A fluorescence illuminator has two iris diaphragms, each of which must be centred on the light path with two screws from one side. Design the carrier that holds one iris and moves with those screws. Origin: light axis; x towards the screws, heights up or down.

- Iris: 36 mm across, its body 5 mm thick. A slider turns it by a pin in an upright slot; the pin's top edge reaches 16 mm above the axis, and the slot ends at 17.15 mm.
- Screws: two M4 set screws parallel to x, at heights +15 and −15 mm. Their tips are at x = 34.7 mm when the iris is centred.
- Spring: 7.5 mm outside, 0.7 mm wire, 7 mm long as fitted, between the carrier and a wall at x = −31 mm. It presses with about 2.5 N/mm × 5 mm = 12.5 N and needs locating.
- Guide: a groove 4.3 mm wide holds the carrier square to the light. Its sides end 19.5 mm below the axis, and a rib in the lid begins 19.5 mm above it. The housing's floor is 26 mm below the axis, its walls at x = −26 mm (open for the spring from 3.8 mm below the axis upwards) and 40 mm.
- Adjustment: up to 2 mm, sideways and in height.
- Light from a 100 W mercury arc falls on it.
- Two in each microscope, 800 a year.

Both screws push the same way, yet the iris has to move in two directions. Two 45 degree slopes on the carrier's edge do this. Turn both screws in and the iris moves sideways; turn one in and the other out and it rises or falls. One turn of one screw, 0.7 mm, shifts it 0.35 mm each way.

All of this lies in one plane, so the carrier is a flat plate, laser-cut from 4 mm 5052 aluminium. The metal stands the arc's light, and black anodising keeps it from reflecting. In the 4.3 mm groove it has 0.3 mm of play.

The iris is cemented into a 36.3 mm hole, with at least 4.8 mm of metal round it. The plate is 46 mm high, which leaves 3 mm to the floor.

Opposite the slopes a tail, 4 mm square and 4 mm long, sits inside the spring's 6.1 mm opening and keeps it in place. Sideways the plate has 2 mm of room each way, as much as the adjustment needs.

In height the neighbours in the brief leave less than 2 mm. Downwards the spring meets the edge of its opening after 0.05 mm, and the iris, which stands 0.5 mm proud of each face, meets the groove's sides after 1.5 mm. The pin is lost too: at either end of the iris's 80 degree swing its centre is only 15 mm × cos 40° = 11.5 mm above the axis, and the slot's open foot is at 10.5 mm, so the pin begins to slip out after 1 mm. Upwards the iris's pin meets the end of its slot after 1.15 mm, and the iris meets the lid's rib after 1.5 mm.

The room is therefore asked of the neighbours' designers, and the plate keeps its simple shape:

- Housing: the spring's opening reaches 6.5 mm below the axis. The lowered spring reaches 3.75 + 2 = 5.75 mm.
- Housing and lid: the groove's sides and the rib have a relief 14 mm wide and 1 mm deep in the middle, to 20.5 mm from the axis. The shifted iris reaches 18 + 2 = 20 mm.
- Slider: the slot is 1.5 mm longer at the top and ends at 18.65 mm, where the raised pin reaches 16 + 2 = 18 mm. At the bottom it is 2 mm longer, on a tongue 6 mm wide to spare the light. Its foot is then at 8.5 mm, 1 mm below the centre of the lowered pin.

With these three changes the carrier has its 2 mm up and down. None of them is made yet, and the model below holds only the plate. Until they are, the carrier misses its 2 mm, with 0.05 mm downwards and 1.15 mm upwards, so no plate should be cut before then.

CAD program (CadQuery, mm):

```python
"""Stop mount. Carries an iris; a spring on its tail holds its two slopes against the centring screws"""

import cadquery as cq

half = [(38, 10), (25, 23), (-24, 23), (-24, 2), (-28, 2)]

result = (
    cq.Workplane("XY")
    .polyline(half + [(x, -y) for x, y in half[::-1]])
    .close()
    .extrude(4)
    .edges("|Z")
    .edges("<Y or >Y")
    .edges("<X")
    .fillet(2)
    .faces(">Z")
    .workplane(origin=(0, 0, 0))
    .hole(36.3)
)
```
